Behind the base of a welding robot, a steel plate with the cable sockets closes a window in the casting, and the joint between them must keep dust and splashed water out to IP54. From the window's centre, the opening reaches ±70 mm across and ±53 mm up, the plate ±87 and ±66.5 mm, and ten M5 screws stand at ±26 and ±78 mm across, 61 mm above and below, and at ±78 mm on the centre line. Both faces are flat, the air carries oil and grinding dust, the plate comes off for cable repairs, and the yearly need is 300.

Flat faces and ten closely spaced screws can squeeze solid rubber evenly, so a plain sheet gasket is enough. NBR stands the oil. It is cut by laser, which needs no die for 300 a year.

The sheet is 1.5 mm thick and is meant to be squeezed to 1.2 mm, or 20%. That takes up small errors in both faces without the rubber creeping out.

The gasket fills the whole land between window and plate edge, 17 mm wide at the sides and 13.5 mm at top and bottom. One closed frame has no joints to leak, and the screws hold it in place during assembly. The holes are 5.5 mm and leave 5.25 mm of unbroken rubber between themselves and the window, so water that creeps along a screw still meets a seal.

The model, in OpenSCAD:

```openscad
// Connector gasket. It lies flat on z = 0, with x across and y up; y counts from the underside of the base's feet, so the window's centre is at (0, 78).

$fn = 96;

CLEAR = 5.5;  // M5
GASKET_SHEET = 1.5;
REAR_WINDOW = [-70, 70, 25, 131, 8];  // left, right, bottom, top, corner radius
SCREWS = [
    for (a = [-78, -26, 26, 78], b = [17, 139]) [a, b],
    for (a = [-78, 78]) [a, 78]
];
REAR_PANEL = [-87, 87, 11.5, 144.5, 6];

module oblong(a0, a1, b0, b1, r) {
    translate([a0 + r, b0 + r])
        offset(r = r)
            square([a1 - a0 - 2 * r, b1 - b0 - 2 * r]);
}

module outline(o) {
    oblong(o[0], o[1], o[2], o[3], o[4]);
}

linear_extrude(height = GASKET_SHEET)
    difference() {
        outline(REAR_PANEL);
        for (spot = SCREWS)
            translate(spot)
                circle(d = CLEAR);
        outline(REAR_WINDOW);
    }
```
